- Pivot between two crossing links of lazy tongs that space a row of pipette tips.
- Heights are from the underside of the lower link. That link is 0.8 mm thick with a 1.7 mm hole, and the pivot must stay fast in it.
- The upper link has a 2.5 mm hole, lies from 0.85 to 1.65 mm, and must turn freely with very little play, because play adds up along the row.
- The middle pair of pivots also slides in forks of the body, which stop them moving along the row. A fork's slot is 3.6 mm wide and lies from 2.1 to 3.6 mm; it pushes back with up to 6 N.
- Bushes pass 0.7 mm below the datum, and a steel blade 4.3 mm above it.
- Worst load across a pivot, with the far end of the row stuck: 7 × 3 N × tan 58° = 34 N.
- Yearly need: 56,000, all of one pattern. Greased, indoors.

One link must be gripped and the other left free, so the rivet has a shoulder. Its 1.7 mm tail passes through the lower link and is spun over to 2.6 × 0.5 mm, which stays 0.2 mm above the bushes. The shoulder stands on that link, so setting the tail cannot clamp the upper one.

The shoulder is 1 mm long and leaves the upper link 0.2 mm of free height. It is ground to 2.48 mm, for 0.02 mm of play in the 2.5 mm hole.

The head is 3.4 mm across, with 0.1 mm to each side of the fork's slot. It is 2 mm tall, because it must reach through the fork; it ends 0.5 mm under the blade.

The 34 N and a fork's 6 N stress the tail's root to at most (34 × 0.45 + 6 × 2.05) / 0.48 = 58 MPa, light work for stainless steel.

Cold heading from wire suits 56,000 a year, and only the shoulder needs grinding.

The model, in OpenSCAD:

```openscad
// Rivet.

$fn = 96;

PIVOT_PLAY = 0.02;
LINK_T = 0.8;
LINK_GAP = 0.05;
RIVET_HEAD = 3.4;
RIVET_HEAD_H = 2;
RIVET_HOLE = 2.5;
RIVET_TAIL = 1.7;
RIVET_SET = 2.6;
RIVET_SET_H = 0.5;

// A round solid about Z from corners [diameter, z].
module turned(profile) {
    rotate_extrude()
        polygon([for (p = profile) [p[0] / 2, p[1]]]);
}

// From the tail's root on the lower link up over the head, which is tall enough to run in the shell's fork.
function rivet_profile(shoulder = RIVET_HOLE - PIVOT_PLAY) =
    let (head = 2 * LINK_T + LINK_GAP + 0.15)
    [
        [RIVET_TAIL, LINK_T],
        [shoulder, LINK_T],
        [shoulder, head],
        [RIVET_HEAD, head],
        [RIVET_HEAD, head + RIVET_HEAD_H - 0.3],
        [RIVET_HEAD - 0.6, head + RIVET_HEAD_H],
        [0, head + RIVET_HEAD_H]
    ];

turned(concat(
    [[0, -RIVET_SET_H], [RIVET_SET, -RIVET_SET_H], [RIVET_SET, 0], [RIVET_TAIL, 0]],
    rivet_profile()
));
```
